- Two of these hold a 120 mm fan against a stack of fins, one on each side; a technician frees them with a finger, using 30 N at most.
- Datum: the stack's centre at the height of the fan's axis; x sideways, y towards the fan, z up.
- Fan: holes of 4.4 at x = 52.5, z = ±52.5, open at the outer rubber face, y = 51.5. The fan's side is at x = 60.
- Fins: side at x = 62, with a groove down its whole height. The floor is at x = 58.4, the inner wall at y = 13. The outer wall is a ledge that runs from y = 15.6 at the mouth to 17.3 at the floor, with a rounded lip.
- The clip must keep pulling the fan inwards, about 10 N or more.
- Nothing beyond x = 75.
- Warm, moving air; 80,000 a year.

A part that must stretch, hook and keep pulling is a spring, so it is one length of 1.2 mm stainless 301 wire, bent on a CNC machine. All bends have an inside radius of 1.8, or 1.5 wires.

The ends are hooks 14 long, deep in the fan's holes. From there the wire runs back along the fan and slants towards the middle. These slanted arms are the spring: their knees are bent about 5° further than they sit, which makes the clip 3 shorter than its place, so it is always stretched. A clip bent to the shape in which it sits would be stretched only by the 0.2 that it sinks into the rubber, and would pull 0.2 × 6 = 1.2 N at most. By a beam sum, the two arms together give 3.4 to 6 N per mm, the more the less their hooks can shift sideways in the holes. So I estimate 3 × 3.4 = 10 to 3 × 6 = 18 N of pull. To pass the lip, the finger moves the bars up to 1.5 further: 4.5 × 6 = 27 N. Both are to be tested, and the knees' final angles are set on samples, until the clip pulls 10 to 18 N in its place. The model below shows the clip as it is made, before it is stretched.

The middle turns round the lip and lies in the groove as two short straight bars at x = 59, where the undercut draws them inwards. Between them a loop, 14 between wire centres, stands 5.1 out from the fins for the finger.

Top and bottom mirror each other, so one clip, turned over, fits either side.

The model, in FreeCAD:

```python
"""Fan clip."""

import math

import FreeCAD as App
import Part
from FreeCAD import Vector

FIN_L = 124
FIN_W = 49
CATCH_DEEP = 3.6
CATCH_Y = 15.6
CATCH_HOOK = 25
FAN, FAN_T, FAN_HOLES, FAN_HOLE = 120, 25, 105, 4.4
DRAFT = 1
PAD_PROUD = 1
FAN_IN = FIN_W / 2 + PAD_PROUD  # the frame's face toward the fins
FAN_OUT = FAN_IN + FAN_T + PAD_PROUD  # the outer pads' face
WIRE_D, WIRE_BEND, WIRE_BITE = 1.2, 2.4, 0.2
HOOK_L, KNEE_Y, CATCH_H, LOOP_H, LOOP_X = 14, (34, 23.5), 45, 14, 66.5
TURN_Y, TURN_DROP = 12, 4  # the wire turns round the ledge's lip in a slanted bend
HOOK_Z = (FAN_HOLES - FAN_HOLE + WIRE_D) / 2  # the hook bears on the wall of its hole
WIRE_FAN_X, WIRE_FIN_X, WIRE_CATCH_X = FAN / 2 + WIRE_D / 2 + 0.4, FIN_L / 2 + WIRE_D / 2 + 0.2, FIN_L / 2 - CATCH_DEEP + WIRE_D / 2
WIRE_OUT_Y = FAN_OUT + WIRE_D / 2 - WIRE_BITE
STRETCH = 3  # the clip is made this much shorter than it sits, which gives its pull; final value from samples


def slope(height, degrees=DRAFT):
    return height * math.tan(math.radians(degrees))


def ledge(x, clear=0):
    """The y of the clips' ledge at x, or of a line that keeps clear of it."""
    return CATCH_Y + slope(FIN_L / 2 - x, CATCH_HOOK) - clear / math.cos(math.radians(CATCH_HOOK))


def clip_corners():
    """The clip as made, its bars where they will sit, from the stack's centre at the height of the fan's axis: hook, two knees, turn round the lip, bar in the undercut, finger loop, and the same again below."""
    hole, bar = FAN_HOLES / 2, (WIRE_CATCH_X, ledge(WIRE_CATCH_X, WIRE_D / 2))
    out, knee = WIRE_OUT_Y - STRETCH, KNEE_Y[0] - STRETCH
    half = [(hole, out - HOOK_L, HOOK_Z), (hole, out, HOOK_Z), (WIRE_FAN_X, out, hole),
            (WIRE_FIN_X - 1, knee, hole), (WIRE_FIN_X, KNEE_Y[1], CATCH_H / 2), (WIRE_FIN_X, TURN_Y, CATCH_H / 2),
            (*bar, CATCH_H / 2 - TURN_DROP), (*bar, LOOP_H / 2), (LOOP_X, ledge(LOOP_X, WIRE_D / 2), LOOP_H / 2)]
    return half + [(x, y, -z) for x, y, z in reversed(half)]


def bent_wire(points, radius):
    """A path of straight lines through the points, with an arc of the radius at each corner."""
    edges = []
    start = points[0]
    for before, corner, after in zip(points, points[1:], points[2:]):
        back = (before - corner).normalize()
        ahead = (after - corner).normalize()
        middle = (back + ahead).normalize()
        half_angle = back.getAngle(ahead) / 2
        trim = radius / math.tan(half_angle)
        arc_start, arc_end = corner + back * trim, corner + ahead * trim
        arc_middle = corner + middle * (radius / math.sin(half_angle) - radius)
        edges.append(Part.LineSegment(start, arc_start).toShape())
        edges.append(Part.Arc(arc_start, arc_middle, arc_end).toShape())
        start = arc_end
    edges.append(Part.LineSegment(start, points[-1]).toShape())
    return Part.Wire(edges)


corners = [Vector(*p) for p in clip_corners()]
path = bent_wire(corners, WIRE_BEND)
profile = Part.Wire([Part.Circle(corners[0], Vector(0, 1, 0), WIRE_D / 2).toShape()])
clip = path.makePipeShell([profile], True, False)

result = clip
Part.show(result)
```
